Each end of a robot's aluminium spray pipe needs an end piece that can be opened for flushing. The pipe is 20 mm outside with a 1.5 mm wall, and holds water at up to 4 bar. A bought G1/4 plug with a face seal closes the end piece from outside; its thread is 7 mm long and its head 19 mm across. The end piece stays in the pipe for good, and must not leak or work loose when the plug is undone with a key. Four to a robot makes 400 a year.

At 4 bar the water pushes on the end with only about 90 N, so the plug's thread and a tight joint to the pipe decide the part. Welding gives a joint that can neither leak past a seal nor turn with the plug. I therefore choose aluminium, 6061-T6 bar, turned, tapped right through with G1/4, and anodised together with the pipe.

A 16.7 mm spigot goes 9 mm into the pipe's 17 mm bore and holds the piece straight for welding. Between it and the thread 1.8 mm of metal remains. Outside, a 2 mm collar has the pipe's own 20 mm diameter: its edge meets the pipe's end for the weld, and its face is wide enough for the plug's seal.

The thread is 11 mm long in all, so the 7 mm plug never bottoms.

The model, in CadQuery:

```python
"""Pipe cap. Welded into the pipe's end; G1/4 for the plug by which the pipe is flushed."""

import cadquery as cq

PIPE_D = 20
PIPE_WALL = 1.5
PIPE_CAP_IN = 9
PIPE_CAP_OUT = 2
PORT_G14 = (13.16, 1.337, 11.8, 11)

plug, bore = PIPE_D - 2 * PIPE_WALL - 0.3, PORT_G14[0]

result = (
    cq.Workplane("XZ")
    .polyline([
        (bore / 2, -PIPE_CAP_IN),
        (plug / 2 - 0.5, -PIPE_CAP_IN),
        (plug / 2, -PIPE_CAP_IN + 0.5),
        (plug / 2, 0),
        (PIPE_D / 2, 0),
        (PIPE_D / 2, PIPE_CAP_OUT - 0.3),
        (PIPE_D / 2 - 0.3, PIPE_CAP_OUT),
        (bore / 2, PIPE_CAP_OUT),
    ])
    .close()
    .revolve(360, (0, 0, 0), (0, 1, 0))
)
```
